Two rotor arms hinge in a flat hub at a drone's tail; this plate closes its top. Positions are (x forward, y sideways) from the aircraft's centre, in mm.

- Arm pins, 12 mm: pivot (-223.1, ±371.9), lock (-276.9, ±318.1), parking (-245.3, ±389.9). Pivot and lock each bring 2.1 kN along the arm.
- Walls at (-75, ±138): M6 at ±28, 6 mm dowels at ±14, along x.
- Root blocks: M6 (-274.3, ±287.2), (-214.1, ±347.3); dowels (-256.6, ±304.9), (-230.4, ±331.1).
- Posts: M6 (-262, ±60).
- Webs: M6 (-30, ±34), (-30, ±100), (-155.7, ±134.7), (-166, ±199.9), (-176.6, ±267.1), (-186.9, ±332.3).
- Cable clips: M4 (-236, ±123), (-31, ±68).
- Leads rise through x -215 to -70, y ±95; those of the rear arms dip back to clips under the plate.
- Forward of x = -132, girders stand at y = ±145.
- 20 a year, outdoors.

Pin pressure and dowel fits govern this plate. In 5 mm sheet, less a 0.5 mm lead-in, 2.1 kN on a 12 mm pin is 39 MPa, which 7075-T6 takes easily. Carbon laminate would be lighter but dearer.

The outline is routed from sheet. An ear surrounds each arm's three pin holes, and between the girders the plate narrows to ±144.5. The girders seat on the walls' outer faces at ±145; with the plate at ±145 too, an edge routed 0.1 mm proud would hold a girder off its wall. The 0.5 mm covers that and the 0.3 mm by which a wall can shift on its M6 screws before the dowel holes are reamed. The hub's bottom plate lies between the same girders, so its designer is asked for edges at ±144.5 too. A large middle window lets the leads rise, and one smaller window on each side saves weight. Their corners have a 14 mm radius, to keep stress low and suit the cutter.

The pin holes are reamed. Each dowel pair can absorb only 0.008 mm of pitch error, which two separate jigs would not hold. So the dowel holes are reamed with the plate screwed to its walls and root blocks, and the set stays together. Meanwhile gauge pins through the pivot and lock holes keep this plate in line with the hub's bottom plate, which takes the same pins. The M6 screws have 6.6 mm clearance holes and carry no location.

Anodising comes last, with the fits masked.

The part in CadQuery (millimetres):

```python
"""Rear top plate."""

import cadquery as cq

TUBE = 40
INNER_Y = 125
HUB_T = 5
HUB_Y = INNER_Y + TUBE / 2
GIRDER_GAP = 0.5                                       # from the plate's edges to the girders, which seat on the walls
REAR_WALL_X = -75
REAR_ROOT = (-250, 345, 135)                           # x, y and heading of the left arm
REAR_POST = (-262, 60)
WALL_L = 110
WALL_T = 14
WALL_TOP_HOLE = 28
WALL_DOWEL = 14
WEB_AT = (-155.5, 236, 99)
WEB_FLANGE = 26
WEB_SCREWS = (-100, -34, 34, 100)
REAR_WEB_X = -14
PIN_D = 12
PIN_Y = 38
KNUCKLE_R = 16
ROOT_T, ROOT_HALF, ROOT_GAP, PARK_Y = 15, 70, 0.2, 20
ROOT_SCREWS = (-58, 27)
ROOT_DOWELS = (-33, 4)
SIDES = (-1, 1)
CLIP_TAB = 18
LEAD_IN = 0.5
DOWEL_D = 6

ROOT_X, WEB_HOLE = -KNUCKLE_R - ROOT_GAP - ROOT_T / 2, WEB_FLANGE - 10
EAR_TIP, EAR_PARK, EAR_BACK = 20, 41, ROOT_X - ROOT_T / 2 - 6


def outline(points):
    """A sketch through points (x, y, corner radius)."""
    corners = [(x, y) for x, y, _ in points]
    sketch = cq.Sketch().polygon([*corners, corners[0]])
    for x, y, r in points:
        sketch = sketch.reset().vertices(cq.selectors.NearestToPointSelector((x, y, 0))).fillet(r)
    return sketch.reset()


def near(frame, x, y):
    """A point given in a frame of (x, y, heading)."""
    at = cq.Location((frame[0], frame[1], 0)) * cq.Location((0, 0, 0), (0, 0, 1), frame[2])
    return (at * cq.Location((x, y, 0))).toTuple()[0][:2]


def near_pivot(x, y):
    """A point of the left arm's root, with y toward the pivot."""
    return near(REAR_ROOT, x, -y)


def parking_hole():
    """Here the lock pin stands behind the folded knuckle and keeps the arm folded."""
    return near((0, PIN_Y, REAR_ROOT[2]), -KNUCKLE_R - ROOT_GAP - PIN_D / 2, PARK_Y - PIN_Y)


def both_sides(points):
    return [(x, j * y) for j in SIDES for x, y in points]


def hub_half():
    """The left half of a hub plate, nose to tail, with the ear that carries the arm."""
    wide, tip, park = ROOT_HALF, EAR_TIP, EAR_PARK
    ear = [(EAR_BACK, -wide, 12), (tip, -wide + 8, 22), (tip, -8, 20), (park, 14, 16), (park, 48, 16), (12, wide - 6, 16), (EAR_BACK, wide, 12)]
    ear = [(*near_pivot(x, y), r) for x, y, r in reversed(ear)]
    return [
        (REAR_WALL_X + WALL_L / 2 + 3, HUB_Y - GIRDER_GAP, 6),
        (REAR_WALL_X - WALL_L / 2 - 10, HUB_Y - GIRDER_GAP, 9),
        *ear,
        (-282, 110, 25),
    ]


half = hub_half()
plate = (
    cq.Workplane("XY")
    .placeSketch(outline([*half, *[(x, -y, r) for x, y, r in reversed(half)]]))
    .extrude(HUB_T)
)

# Windows
windows = [[(-236, -108), (-44, -108), (-44, 108), (-236, 108)]]
windows += [[(-250, j * 140), (-184, j * 140), (-206, j * 280), (-244, j * 246)] for j in SIDES]
for window in windows:
    plate = plate.cut(cq.Workplane("XY").polyline(window).close().extrude(HUB_T).edges("|Z").fillet(14))

# Pivots, lock pins and dowels bear in reamed holes of both plates
wall_y = HUB_Y - WALL_T / 2
pins = [near_pivot(0, PIN_Y), near_pivot(0, -PIN_Y), near_pivot(*parking_hole())]
dowels = [near_pivot(ROOT_X, y) for y in ROOT_DOWELS] + [(REAR_WALL_X + k * WALL_DOWEL, wall_y) for k in SIDES]
screws = [REAR_POST, *[near_pivot(ROOT_X, y) for y in ROOT_SCREWS]]
screws += [(REAR_WALL_X + k * WALL_TOP_HOLE, wall_y) for k in SIDES]
screws += [near(WEB_AT, x, WEB_HOLE) for x in WEB_SCREWS]
cross_web_screws = [(REAR_WEB_X - WEB_HOLE, y) for y in WEB_SCREWS]
clips = [
    (-218 - CLIP_TAB, 123),   # holds an arm's cables, under the plate
    (-31, 50 + CLIP_TAB),     # stands on the plate and relieves the front arms' lugs
]

result = (
    plate.faces(">Z").workplane(origin=(0, 0, HUB_T))
    .pushPoints(both_sides(screws) + cross_web_screws).hole(6.6)
    .pushPoints(both_sides(pins)).cskHole(PIN_D, PIN_D + 2 * LEAD_IN, 90)
    .pushPoints(both_sides(dowels)).hole(DOWEL_D)
    .pushPoints(both_sides(clips)).hole(4)
)
```
